- One of two front levers that raise a mower's deck, joined by a cross tube.
- Datum: the pivot, a pressed-in bush of 18 mm outside diameter. Positions as mm behind/above it, deck raised:
  - deck bolt M12: 178.7/−21.9
  - tie-rod pin, 10 mm, in a fork with a 10 mm slot: −34/105
  - actuator pin, 8 mm: −25/60
  - cross tube, 22.2 mm, welded: −77/68
- It turns 45° down from there.
- A frame member's flat top lies 31.8 mm below the pivot, from 67 to 29 mm ahead. It must stop the crank when the deck is pushed about 7 mm past its top position.
- Loads: 645 N at the deck bolt on bumps; 1,500 N from the actuator.
- 1,000 a year, outdoors.

All five joints have parallel axes, so a flat lever does the job. The tie rod's fork sets the thickness: 9.53 mm S235 plate just enters its 10 mm slot.

The outline is drawn taut round the joints. A hollow of 110 mm radius leads from the tall head into the slim arm. At 95 mm from the pivot the arm is 37 mm deep, and 645 N over the remaining 84 mm bends it at about 25 MPa.

The stop is part of the plate. A heel of 10 mm radius, 60 mm ahead of the pivot, hangs 2.3 mm above the frame member. At the deck bolt, three times as far out, that becomes 6.9 mm.

Round the 22.6 mm tube hole the plate has a 21 mm radius, which leaves about 10 mm of metal to weld to.

Laser cutting suits the outline. Welding the tube pulls the plates a little, so the bush seat is reamed and the actuator pin's hole drilled afterwards, in line. Then the cranks are powder coated, with the bush seats plugged: a coat of 0.08 mm would narrow them by 0.16 mm, and the bushes would not go in.

The model, in build123d:

```python
"""Front crank."""

import math
from build123d import *

CRANK_T = 9.53
CLEAR = {3: 3.4, 4: 4.5, 6: 6.6, 8: 9, 10: 11, 12: 13}  # clearance holes by thread
ARM, ARM_DROP = 180, 7  # long, so that the engine stays well behind the batteries as the deck swings down
ARM_END = (ARM * math.cos(math.radians(ARM_DROP)), -ARM * math.sin(math.radians(ARM_DROP)))
TIE_AT, PUSH_AT, TUBE_AT = (-34, 105), (-25, 60), (-77, 68)  # from the pivot
ARM_END_R = 14  # round the deck bolt; the rear cranks share it, and their ends rise under the track motors
CRANK_ARM = [(0, 0, 24), (*ARM_END, ARM_END_R), (122, 110, -110), (*TIE_AT, 14)]
HEEL = (-60, -19.5, 10)  # of the front cranks: it meets the cross member just past the top of the lift
TUBE_HOLE = 22.6
BUSH = (16, 18, 10)
PIN_HOLE = 8.2
CLEVIS_HOLE = 10.2


def toward(point, length, angle):
    return point[0] + length * math.cos(angle), point[1] + length * math.sin(angle)


def normals(circles):
    """The outward direction of each straight of a line drawn taut round circles (x, y, r), counter-clockwise; a negative r is a hollow."""
    return [math.atan2(b[1] - a[1], b[0] - a[0]) - math.acos((a[2] - b[2]) / math.dist(a[:2], b[:2])) for a, b in zip(circles, circles[1:] + circles[:1])]


def wrapped(circles):
    """The face inside that line."""
    ways, edges = normals(circles), []
    for k, (circle, following) in enumerate(zip(circles, circles[1:] + circles[:1])):
        r, start, end = circle[2], ways[k - 1], ways[k]
        sweep = (end - start) % math.tau - (math.tau if r < 0 else 0)
        edges.append(Edge.make_three_point_arc(*(toward(circle, r, start + f * sweep) for f in (0, 0.5, 1))))
        edges.append(Edge.make_line(toward(circle, r, end), toward(following, following[2], end)))
    return Face(Wire(edges))


circles = [HEEL, *CRANK_ARM[1:], (*TUBE_AT, 21)]
holes = [(PUSH_AT, PIN_HOLE), (TUBE_AT, TUBE_HOLE)]

with BuildPart() as plate:
    with BuildSketch():
        add(wrapped(circles))
        for at, d in [((0, 0), BUSH[1]), (ARM_END, CLEAR[12]), (TIE_AT, CLEVIS_HOLE), *holes]:
            with Locations(at):
                Circle(d / 2, mode=Mode.SUBTRACT)
    extrude(amount=CRANK_T / 2, both=True)

result = plate.part
```
